Please design the lift-off top of a small robot, used indoors up to 35 °C; 100 a year. The robot is carried by it.

Datum: centre of the deck's top, x to the rear, y to the right, z up.

- Chassis: 5 mm rod magnets at (±34.5, ±23.4), 1 mm below the deck's top, each pulling a 6 x 3 mm disc in the cover. Side notches in the deck, 28.4 mm wide, reach in to y ±28.9; the recess below tapers to 9.6 mm wide at z -10.3.
- Tyres: inner faces at y ±32.
- Boards: up to z 20.3. A lamp at (-23.6, -1.5) must show.
- USB socket: mouth at x 20.4, y -8.1, z 18.6, for a plug grip of 10.6 x 8.5 mm.
- Lead pins: 17.8 mm rows centred on x -13.6, y 16.2 to 21.3.
- Power button at (11.5, 20): 7.8 mm stem, 13.6 mm flange with its underside at z 16.8, rising 1.8. A ring with a 14 mm spigot holds it from below.

Nothing here has to flex and 35 °C is mild, so PLA will do. In natural filament, printed solid, it lets the lamp shine through. A shallow pocket thins the 1.6 mm roof to 1.2 mm there and gives the tallest board part more room.

It is filament-printed roof down. Walls, corner columns, button collar and skirts then all grow upward from the roof, and the seats for the disc magnets open upward.

The shell is 77 x 62 mm with 1.8 mm walls, which leaves 1 mm to the tyres. A tapering skirt on each side drops into the chassis between the wheels and locates the cover to 0.2 mm lengthwise and 0.3 mm across.

The USB notch is 11.4 mm wide, open at the top, and its sill lies 0.3 mm below the plug's grip. A slot of 29 x 9.4 mm uncovers the pin rows. The collar's 14.2 mm bore runs up to the ceiling, so the button's flange can rise freely. Each side carries three shallow grooves.

The part in FreeCAD (millimetres):

```python
"""Cover. z = 0 lies 29.6 mm below the deck's top."""

import math

import FreeCAD as App
import Part
from FreeCAD import Vector

SIDES = (-1, 1)
PLAY = 0.1  # a side, round each disc magnet in its seat
LEAD_IN = 0.4
TUB_TOP = 26
DECK_T = 3.6
DECK_TOP = TUB_TOP + DECK_T
POST_H = 3
COVER_L, COVER_W, COVER_R, COVER_TOP = 77, 62, 6.5, 51.8
COVER_BEVEL, COVER_BLEND, ROOF_BLEND = 3.6, 6, 1.5
COVER_WALL, ROOF = 1.8, 1.6
SKIRT_Z, SKIRT_FOOT = 19.6, 9
SKIRT_ROOT, SKIRT_KNEE = 28, 27.6
LAMP_POCKET = ((-16.4, -8.1), (27, 19), 0.4)  # at, size, depth
GROOVES_Z, GROOVE_W, GROOVE_DEPTH = (23.2, 26.3, 29.4), 1.8, 0.6
GROOVES_L = (13, 19, 23)
SLOT_AT, SLOT_SIZE = (-14.7, 18.3), (29, 9.4)
NOTCH_X, NOTCH_Y, NOTCH_W, NOTCH_R, NOTCH_EDGE = 18.6, -8.1, 11.4, 3, 0.9
NOTCH_Z = 43.6
CHEEK_L = 8
MAGNET_X, MAGNET_Y = 34.5, 23.4
DISC_MAGNET = (6, 3)
COLUMN_D = 7.8
BUTTON_AT = (11.5, 20)
BUTTON_D = 7.8
FLANGE_D = 13.6
CAP_DROP = 1.2
COLLAR_BORE, COLLAR_WALL = FLANGE_D + 0.6, 1.2  # under the roof
KEEPER_SPIGOT = 1
PLUNGER_TOP = 12.2
SHIELD_T = 1.6
SHIELD_Z = DECK_TOP + POST_H
SHIELD_TOP = SHIELD_Z + SHIELD_T
CAP_Z = SHIELD_TOP + PLUNGER_TOP
COLLAR_END = CAP_Z - CAP_DROP - KEEPER_SPIGOT
CORNERS = [(i * MAGNET_X, j * MAGNET_Y) for i in SIDES for j in SIDES]


def block(at, size, z, top):
    """A box centred on a point (x, y), from z to top."""
    corner = Vector(at[0] - size[0] / 2, at[1] - size[1] / 2, z)
    return Part.makeBox(size[0], size[1], top - z, corner)


def rounded_block(at, size, radius, z, top):
    """A block with rounded upright edges."""
    box = block(at, size, z, top)
    return box.makeFillet(radius, [e for e in box.Edges if e.BoundBox.ZLength > (top - z) / 2])


def edges_at(shape, z):
    """The edges whose centres lie at height z."""
    return [e for e in shape.Edges if abs(e.CenterOfMass.z - z) < 0.01]


def midpoint(edge):
    return edge.valueAt((edge.FirstParameter + edge.LastParameter) / 2)


def spin(*corners):
    """Revolves an outline (radius, z) about Z."""
    points = [Vector(r, 0, z) for r, z in corners]
    outline = Part.Face(Part.makePolygon(points + points[:1]))
    return outline.revolve(Vector(0, 0, 0), Vector(0, 0, 1), 360)


def skirt_outline(y):
    """The cover's side skirt, seen along Y."""
    root, foot = SKIRT_ROOT / 2, SKIRT_FOOT / 2
    corners = [(-foot, SKIRT_Z), (foot, SKIRT_Z), (root, SKIRT_KNEE), (root, DECK_TOP), (-root, DECK_TOP), (-root, SKIRT_KNEE)]
    points = [Vector(x, y, z) for x, z in corners]
    return Part.Face(Part.makePolygon(points + points[:1]))


def groove_outline(half, radius, y, z):
    """A slot across Y, with its ends' centres at x = -half and x = half."""
    a, b = Vector(-half, y, z - radius), Vector(half, y, z - radius)
    c, d = Vector(half, y, z + radius), Vector(-half, y, z + radius)
    return Part.Wire([
        Part.LineSegment(a, b).toShape(),
        Part.Arc(b, Vector(half + radius, y, z), c).toShape(),
        Part.LineSegment(c, d).toShape(),
        Part.Arc(d, Vector(-half - radius, y, z), a).toShape(),
    ])


ceiling = COVER_TOP - ROOF
bore = COLLAR_BORE / 2

cover = rounded_block((0, 0), (COVER_L, COVER_W), COVER_R, DECK_TOP, COVER_TOP)
cover = cover.makeChamfer(COVER_BEVEL, edges_at(cover, COVER_TOP))
cover = cover.makeFillet(COVER_BLEND, edges_at(cover, COVER_TOP - COVER_BEVEL))
cover = cover.makeFillet(ROOF_BLEND, edges_at(cover, COVER_TOP))
skin = cover.Shells[0]

room = rounded_block((0, 0), (COVER_L - 2 * COVER_WALL, COVER_W - 2 * COVER_WALL), COVER_R - COVER_WALL, DECK_TOP, ceiling)
room = room.makeChamfer(COVER_BEVEL - 0.6, edges_at(room, ceiling))
# the collar's bore runs through the bevel, so that the button cap can rise to the ceiling
room = room.fuse(Part.makeCylinder(bore, COVER_BEVEL, Vector(*BUTTON_AT, ceiling - COVER_BEVEL))).removeSplitter()
# corner columns for the disc magnets
for i in SIDES:
    for j in SIDES:
        at = (i * (MAGNET_X + COLUMN_D / 2), j * (MAGNET_Y + COLUMN_D / 2))
        room = room.cut(rounded_block(at, (2 * COLUMN_D, 2 * COLUMN_D), COLUMN_D / 2, DECK_TOP, ceiling))
# cheeks beside the USB notch
room = room.cut(block((COVER_L / 2, NOTCH_Y), (2 * CHEEK_L, NOTCH_W + 2 * ROOF), NOTCH_Z, ceiling))
cover = cover.cut(room.removeSplitter())

# the roof is thinner over the radio module and its lamp
cover = cover.cut(block(LAMP_POCKET[0], LAMP_POCKET[1], ceiling, ceiling + LAMP_POCKET[2]))

for x, y in CORNERS:
    mouth = Vector(x, y, DECK_TOP)
    mouth_r = DISC_MAGNET[0] / 2 + 0.3
    seat = Part.makeCylinder(DISC_MAGNET[0] / 2 + PLAY, DISC_MAGNET[1], mouth)
    seat = seat.fuse(Part.makeCone(mouth_r, 0, mouth_r, mouth))
    cover = cover.cut(seat)
cover = cover.removeSplitter()

# a skirt between the wheels on each side, with three grooves
for side in SIDES:
    flank = side * COVER_W / 2
    skirt = skirt_outline(flank).extrude(Vector(0, -side * COVER_WALL, 0))
    skirt = skirt.makeFillet(2, [e for e in edges_at(skirt, SKIRT_Z) if abs(e.CenterOfMass.x) > SKIRT_FOOT / 4])
    cover = cover.fuse(skirt).removeSplitter()
    for z, length in zip(GROOVES_Z, GROOVES_L):
        half = (length - GROOVE_W) / 2
        floor_r = GROOVE_W / 2 - GROOVE_DEPTH * math.tan(math.radians(40))
        groove = Part.makeLoft([
            groove_outline(half, GROOVE_W / 2, flank, z),
            groove_outline(half, floor_r, flank - side * GROOVE_DEPTH, z),
        ], True, True)
        cover = cover.cut(groove)

# a collar guides the button cap's flange and takes its keeper
collar = spin((bore, ceiling), (bore, COLLAR_END + 0.3), (bore + 0.3, COLLAR_END), (bore + COLLAR_WALL, COLLAR_END), (bore + COLLAR_WALL, ceiling))
cover = cover.fuse(collar.translated(Vector(*BUTTON_AT, 0))).removeSplitter()

# header slot and button hole
cover = cover.cut(rounded_block(SLOT_AT, SLOT_SIZE, 0.6, ceiling, COVER_TOP))
cover = cover.cut(Part.makeCylinder(BUTTON_D / 2 + 0.3, ROOF, Vector(*BUTTON_AT, ceiling)))
cover = cover.removeSplitter()
cover = cover.makeChamfer(LEAD_IN, [
    e for e in edges_at(cover, COVER_TOP)
    if abs(e.CenterOfMass.x - SLOT_AT[0]) < SLOT_SIZE[0] / 2 + 0.01
    and abs(e.CenterOfMass.y - SLOT_AT[1]) < SLOT_SIZE[1] / 2 + 0.01
])

# notch for a micro-USB plug, whose overmould is 10.6 x 8.5 at most
notch = Part.makeBox(COVER_L / 2, NOTCH_W, COVER_TOP, Vector(NOTCH_X, NOTCH_Y - NOTCH_W / 2, NOTCH_Z))
notch = notch.makeFillet(NOTCH_R, [e for e in notch.Edges if e.BoundBox.ZLength > 1 and abs(e.CenterOfMass.x - NOTCH_X) < 0.01])
notch = notch.makeFillet(1, edges_at(notch, NOTCH_Z))
cover = cover.cut(notch).removeSplitter()
cover = cover.makeChamfer(NOTCH_EDGE, [
    e for e in cover.Edges
    if abs(midpoint(e).y - NOTCH_Y) < NOTCH_W / 2 + 0.01
    and skin.distToShape(Part.Vertex(midpoint(e)))[0] < 0.01
])

result = cover
Part.show(result)
```
